A kiosk arm carries ice cream cups on a square stainless mast that slides up and down inside a turning column. You're designing the guide at the column's top. It must steer the mast and also turn it with the column.

Zero is the column's top face. The column is 45 mm outside and 32 mm bore, with an M4 thread through its wall on two opposite sides at -14 mm; those screws reach 3.5 mm into the bore. The mast is 20 mm square with 2 mm corner radii. At full lift its wider foot comes up to -30.5 mm. When the arm is down, its underside is at +8 mm. At the hatch, over the last 8 mm of lift, the cup holder rises into an opening with 2 mm to spare on each side.

Swinging takes up to 1.7 N m. A customer may press with 100 N on the cup, 220 mm from the axis. At full lift the mast's lower guide is centred at -43.5 mm. Expect splashes of mix and no grease. 120 a year.

Sliding dry on stainless with food about suggests acetal. The part is turned, its square hole is broached and it is cross drilled.

A spigot 31.8 mm in diameter goes 30 mm into the column, the most that the mast's foot allows. A 45 mm collar, 6 mm thick, rests on top and stays 2 mm under the lowered arm. Together they guide the mast over 36 mm.

The customer's 22 N m can fall on the head alone: in the 20.1 mm square the mast's tilt moves its lower guide 0.11 mm at most, and that guide has 0.15 mm of play all round. If 10 mm at each end of the head's 36 mm bears, the two forces are 26 mm apart and some 850 N each. Over 16 x 10 mm, the mast's flat between its corner radii, that is about 5.3 MPa.

The two screws enter a 3.6 mm cross hole and stop short of the mast. At the square's corners the wall is only 1.7 mm, but the column backs it.

The square hole is 0.1 mm over the measured tube, 20.1 mm on a true 20. That clearance lets the cup swing about 1.4 mm each way, which is the price of a free slide. The opening at the hatch allows 2 mm. A 20.3 mm square would let the cup swing about 4 mm, and the holder could catch on the opening's edge. In a 4.1 mm cross hole the screws' play would let the head itself turn, which would add some 0.7 mm and make 2.1 mm, still too much. So that hole is 3.6 mm: the M4 screws cut their own thread in the acetal and hold the head without play. The fit needs proving with real tube.

The model, in CadQuery:

```python
"""Column head. The square bush that guides the mast and turns it."""

import cadquery as cq

COLUMN_D = 45
COLUMN_BORE = 32
COLUMN_TOP = 472
MAST = 20
HEAD_SPIGOT, HEAD_T, HEAD_SCREW_Z, HEAD_SQUARE = 30, 6, 458, MAST + 0.1  # the square is cut to suit the measured tube

spigot, r = COLUMN_BORE / 2 - 0.1, COLUMN_D / 2

head = (
    cq.Workplane("XZ")
    .polyline([
        (0, -HEAD_SPIGOT),
        (spigot - 0.5, -HEAD_SPIGOT),
        (spigot, 0.5 - HEAD_SPIGOT),
        (spigot, 0),
        (r, 0),
        (r, HEAD_T - 2),
        (r - 2, HEAD_T),
        (0, HEAD_T),
    ])
    .close()
    .revolve(360, (0, 0), (0, 1))
    .cut(cq.Workplane("XY").box(HEAD_SQUARE, HEAD_SQUARE, 2 * HEAD_SPIGOT + 2))
)

# the M4 screws cut their own thread here
screws = (
    cq.Workplane("XZ", origin=(0, 0, HEAD_SCREW_Z - COLUMN_TOP))
    .circle(3.6 / 2)
    .extrude(spigot, both=True)
)

result = head.cut(screws)
```
